This is the visible roof of a toy quadcopter; buyers judge the product by it. Positions in mm from the body's centre, with the ground at z = 0 and the nose toward -x.

- Sits over a frame rim 51.2 wide that runs from x = -78.2 to 71.5. The rim's top is at z = 40.9 at the nose, 39.5 at mid-side and 36.4 at the tail.
- Four frame ears at (±40, ±20.2) have their top faces at z = 34.7. Tapping screws, 2 x 7, come up through them, with heads bearing at z = 32.5.
- No fastener may show from above.
- Leads under it reach z = 44 within 25 of the centre along x and 15 across.
- The whole drone may stand 60 high.
- Light handling loads, and as little mass as possible.
- 100,000 a year.

Looks and low mass decide this piece. Moulded ABS takes a satin surface straight from the cavity, with no paint. I keep the skin at 0.95 mm and let a double curve stiffen it: the crown stands at z = 52.4 and falls to all sides, which clears the leads and stays well under 60.

Four bosses, 4.4 mm across at the foot, reach down to the ears. A screw that bears at 32.5 ends at 39.5, so it holds 4.8 mm of boss. The blind holes stop at 41 in the front bosses and at 40.5 in the rear ones, with the full skin still over them, so nothing breaks through. The bosses run into the skin from inside, and the whole piece draws in one direction without slides. Its edge is rounded over into the roof, so no sharp rim meets the hand. A slit 21.5 x 1.3 mm, 0.3 deep, runs along the middle near the nose.

The roof is satin, not glossy, because of the four bosses. The walls round their holes are 1.5 mm thick where they meet the skin, and a skin of 0.95 hides only about 0.6. Each boss therefore leaves a sink mark, which a polished surface would show; a skin that hid it would be 2.5 mm thick and far too heavy. Holes that stopped at 40.2, just past the screws, would deepen the marks, since the last 1 mm or so of each boss would be solid, 4.6 mm across. So the holes run on up to the skin, which keeps the marks shallow, and the cavity has a fine spark-eroded grain, about Ra 2 µm, on which such shallow marks don't catch the light.

The model, in build123d:

```python
"""Top cover. The cavity gives its outside a fine spark-eroded grain, not a polish."""

import functools
import math
from bisect import bisect
from itertools import accumulate
from build123d import *

SEAM_Z = 25  # between frame and belly
WALL, THIN = 1.2, 1.0  # thickness of the frame's ears; twice the depth under the roof at which the bosses end
COVER_T = 0.95
DRAFT = 0.7
LARGE_PILOT = 1.6
LARGE_BOSS = 4.4
PILOT_TOP = (41, 40.5)  # front and rear: the screw holes run up to the skin, so that the bosses leave shallower sink marks
COVER_PLAN = (25.6, (78.2, 6.4, 2.5), (71.5, 5, 2.2))
ROOF_SPAN = (78, 26)  # the falls below are reached at this length and half width
CROWN_Z, CROWN_FALL = 52.4, (10.3, 17.6)  # toward nose and tail
EAVE_Z, EAVE_FALL, EAVE_TUCK = 40.6, (8.4, 8.2), (9.7, 3.4)
COVER_ROUND = [(-0.1, 1.5), (0, 0.9), (0.25, 0.45), (0.8, 0.1), (1.6, -0.15)]  # its edge: inset and depth under the roof
SLIT_X, SLIT_L, SLIT_W, SLIT_DEPTH = -65.3, 21.5, 1.3, 0.3  # light slit on the cover's centre line
TIE_X = 40
TIE_Y = 20.2
TIE_Z = 33.5


def slope(degrees):
    return math.tan(math.radians(degrees))


def mirrored(x, y):
    return [(i * x, j * y) for i in (-1, 1) for j in (-1, 1)]


def pin(d, z0, z1, draft=0.0, at=(0, 0)):
    """A boss or hole that is d across at z0, and narrows toward z1 by its draft."""
    end = d / 2 - abs(z1 - z0) * slope(draft)
    base = Plane((*at, z0), x_dir=(1, 0, 0), z_dir=(0, 0, math.copysign(1, z1 - z0)))
    return Solid.make_cone(d / 2, end, abs(z1 - z0), base) if draft else Solid.make_cylinder(d / 2, abs(z1 - z0), base)


def slot(length, width, z0, z1, at=(0, 0), angle=0):
    with BuildSketch(Plane.XY.offset(z0)) as outline:
        with Locations(at):
            SlotOverall(length, width, rotation=angle)
    return Solid.extrude(outline.sketch.face(), (0, 0, z1 - z0))


def curve(points):
    return Edge.make_spline([Vector(*p) for p in points], parameters=list(range(len(points))))


def closed_by_lines(edge, *corners):
    """A section: the edge, then straight lines through the corners and back to its start."""
    points = [edge @ 1, *(Vector(*c) for c in corners), edge @ 0]
    return Wire([edge, *(Edge.make_line(a, b) for a, b in zip(points, points[1:]))])


@functools.cache
def outline(plan, inset=0.0, count=11):
    """Points round a plan, anticlockwise from the tail."""
    half, nose, tail = plan
    ends = []
    for length, along, across in (tail, nose):
        fine = [((length - inset) * abs(math.cos(t)) ** (2 / along), (half - inset) * math.sin(t) ** (2 / across)) for t in (k * math.pi / 800 for k in range(400))]
        fine.append((0, half - inset))
        run = [0, *accumulate(math.hypot(b[0] - a[0], 2 * (b[1] - a[1])) for a, b in zip(fine, fine[1:]))]
        spots = [(bisect(run, s := run[-1] * k / count) - 1, s) for k in range(count)]
        ends.append([tuple(u + (v - u) * (s - run[i]) / (run[i + 1] - run[i]) for u, v in zip(fine[i], fine[i + 1])) for i, s in spots])
    side = [*ends[0], (0, half - inset), *((-x, y) for x, y in ends[1][::-1])]
    return side + [(x, -y) for x, y in side[-2:0:-1]]


def ring(points):
    return Wire([Edge.make_spline([Vector(*p) for p in points], periodic=True, parameters=list(range(len(points) + 1)))])


def roof(x, y, depth=0.0):
    """Height of the cover's skin, or of a face that lies depth under it."""
    if depth:
        return roof(x, y) - depth * math.hypot(1, roof(x + 0.5, y) - roof(x - 0.5, y), roof(x, y + 0.5) - roof(x, y - 0.5))
    u, v, end = (x / ROOF_SPAN[0]) ** 2, (y / ROOF_SPAN[1]) ** 2, x > 0
    crown, eave = CROWN_Z - CROWN_FALL[end] * u, EAVE_Z - EAVE_FALL[end] * u - EAVE_TUCK[end] * u ** 3
    return crown + (eave - crown) * v


@functools.cache
def dome(depth=0.0):
    """All that lies under the roof."""
    half = ROOF_SPAN[1] + 2
    return Solid.make_loft([closed_by_lines(curve([(x, half * k / 4, roof(x, half * k / 4, depth)) for k in range(-4, 5)]), (x, half, 0), (x, -half, 0))
                            for x in range(-81, 82, 9)])


def cover_edge():
    """The face that trims the cover and rounds its edge over into the roof."""
    return Shell.make_loft([ring([(x, y, roof(x, y, depth)) for x, y in outline(COVER_PLAN, inset)]) for inset, depth in COVER_ROUND]).face()


ties = mirrored(TIE_X, TIE_Y)
with BuildPart() as cover:
    add(dome().cut(dome(COVER_T)))
    add(split(cover.part, cover_edge(), Keep.BOTH, Mode.PRIVATE).solids().sort_by(SortBy.VOLUME)[-1], mode=Mode.REPLACE)
    for at in ties:
        add(pin(LARGE_BOSS, TIE_Z + WALL, CROWN_Z, -DRAFT, at) & dome(THIN / 2))
    for x, y in ties:
        add(pin(LARGE_PILOT, TIE_Z, PILOT_TOP[x > 0], at=(x, y)), mode=Mode.SUBTRACT)
    add(slot(SLIT_L, SLIT_W, SEAM_Z, CROWN_Z, (SLIT_X, 0)).cut(dome(SLIT_DEPTH)), mode=Mode.SUBTRACT)

result = cover.part
```
